Each rear corner of a cleaning robot has a long blue lens that must glow evenly from end to end. Behind it goes a flexible LED strip, 10 wide, 350 long and 2 thick, of 2 W. Design what holds the strip in shape.

All sizes in mm, from the middle of the seat on a 25 square steel post's outer face; "along" follows the lens, forward positive.

- Post: two pilot holes for 4.2 tapping screws, 9.5 above and below the seat's middle.
- The lens's inside face lies this far outward: −8 at −86 along, 20 at 0, 33 at 86, 44 at 256.
- Water tanks reach 16 outward from 90 to 224 along, less nearer the post, and 26 beyond 236.
- Keep the strip 5 to 20 from the lens.
- The lens is 46 high and ends in front at 286 along; stay hidden behind it.
- Left and right sides are mirror images. 6,000 a year in all.

The lens curves in one direction only as seen along its height, so a flat strip of sheet with a few bends can follow it. Four bends are enough: 17° outward and 13° back going forward, then 15° and 20° inward going to the rear. The strip's face stays roughly 7 to 19 mm behind the lens, and the rail passes outside both tanks.

Sheet aluminium, 2 mm thick, is laser-cut and bent. It spreads the LEDs' 2.1 W, needs no paint, and gives the adhesive a smooth face. The straight lengths add up to 374 mm, so with its bends the rail carries the whole of a 375 mm strip. The 350 mm strip is too short: on a rail to match, with a 170 mm leg in front, it ends at 256 along, and the last 30 mm of the lens stay dark. With its 195 mm leg the rail ends at 281 along, 5 mm short of the lens's front end. The strip's designer is therefore asked for 375 mm instead of 350 mm; at the same power per length it takes 2.1 W.

All bend lines run square to the rail's length, and the two 4.5 mm holes lie evenly about its middle. Turned upside down, the same piece therefore fits the other side, and no mirrored part is needed. At 30 mm high it leaves 10 mm beside the strip above and below, and stays behind the 46 mm lens.

CAD program (FreeCAD, mm):

```python
"""Light rail."""

import math
import FreeCAD as App
import Part
from FreeCAD import Vector

X = Vector(1, 0, 0)
Y = Vector(0, 1, 0)
SIDES = (1, -1)


def polar(r, degrees):
    return r * math.cos(math.radians(degrees)), r * math.sin(math.radians(degrees))


THIN = 2
RAIL_H = 30
RAIL_SEAT = 38
RAIL_SCREWS = [(0, s * 9.5) for s in SIDES]
RAIL_BENDS = {1: ((17, 69), (-13, 195)), -1: ((-15, 44), (-20, 28))}  # of the light rail, forward and rearward of its post: degrees outward, leg


def flange(middle, out, up, width, t, leg, angle=90):
    """A bend of inside radius t and its straight leg; middle lies on the sheet's edge, on the inside face.
    Gives the solid and the leg's end as (middle, out, up), for a further bend."""
    way = out * polar(1, angle)[0] + up * polar(1, angle)[1]
    normal = out * polar(1, angle + 90)[0] + up * polar(1, angle + 90)[1]
    across = out.cross(up)
    centre = middle + up * t

    def on_arc(r, degrees):
        x, y = polar(r, degrees - 90)
        return centre + out * x + up * y

    inner = on_arc(t, angle)
    outer = on_arc(2 * t, angle)
    section = Part.Wire([
        Part.Arc(on_arc(2 * t, 0), on_arc(2 * t, angle / 2), outer).toShape(),
        Part.LineSegment(outer, outer + way * leg).toShape(),
        Part.LineSegment(outer + way * leg, inner + way * leg).toShape(),
        Part.LineSegment(inner + way * leg, inner).toShape(),
        Part.Arc(inner, on_arc(t, angle / 2), on_arc(t, 0)).toShape(),
        Part.LineSegment(on_arc(t, 0), on_arc(2 * t, 0)).toShape(),
    ])
    section.translate(across * (-width / 2))
    solid = Part.Face(section).extrude(across * width)
    return solid, inner + way * leg, way, normal


rail = Part.makeBox(THIN, RAIL_SEAT, RAIL_H, Vector(0, -RAIL_SEAT / 2, -RAIL_H / 2))
for way, bends in RAIL_BENDS.items():
    end, out, up = Vector(0, way * RAIL_SEAT / 2, 0), Y * way, X * -1
    for angle, leg in bends:
        if angle * up.x < 0:
            end, up = end - up * THIN, up * -1
        solid, end, out, up = flange(end, out, up, RAIL_H, THIN, leg, abs(angle))
        rail = rail.fuse(solid)
rail = rail.removeSplitter()
for y, z in RAIL_SCREWS:
    rail = rail.cut(Part.makeCylinder(4.5 / 2, THIN, Vector(0, y, z), X))

result = rail
Part.show(result)
```
